We need a short arm that carries the cable-chain tray beside the frame of a plasma cutting table. Three arms stand 700 mm apart, so 180 a year.

Measure outward from the outer face of the frame's 2 mm side sheet. The arm is fixed to that face. The tray lies on the arm from 77 to 181 mm out, with its underside level. A 5 mm gusset from the rail above stands on the arm's upper side from 7 to 69 mm out, at the same level as the tray's underside.

The whole chain with its hoses weighs at most 10 kg. Assume that one arm takes all of it at the tray's middle, 129 mm out. Sparks and dust reach it.

The arm is a small cantilever, and the gusset already supports its first 69 mm. From there to the tray's middle is 60 mm, so 100 N gives 6,000 N mm.

I use 40 x 20 x 2 tube in S235, sawn square at both ends. Lying flat, it has a section modulus of 1,344 mm³, so the stress is only 4 MPa. The flat side gives the tray a 32 mm wide seat to weld to, and gusset and tray share that one level face.

The length is 180 mm, which ends 1 mm short of the tray's outer edge, so nothing sticks out to catch a sleeve or a hose. There are no holes: everything that meets the arm is welded, and a saw cut is all it needs.

The model, in CadQuery:

```python
"""Tray arm. It lies along z about its middle: the side sheet's outer face is at z = -90, and +y is up."""

import cadquery as cq

FLAT_TUBE = (40, 20, 2)
TRAY_ARM = 180
tube = FLAT_TUBE
length = TRAY_ARM

width, height, wall = tube
bore = (
    cq.Workplane("XY")
    .box(width - 2 * wall, height - 2 * wall, length)
    .edges("|Z")
    .fillet(wall)
)
result = (
    cq.Workplane("XY")
    .box(width, height, length)
    .edges("|Z")
    .fillet(2 * wall)
    .cut(bore)
)
```
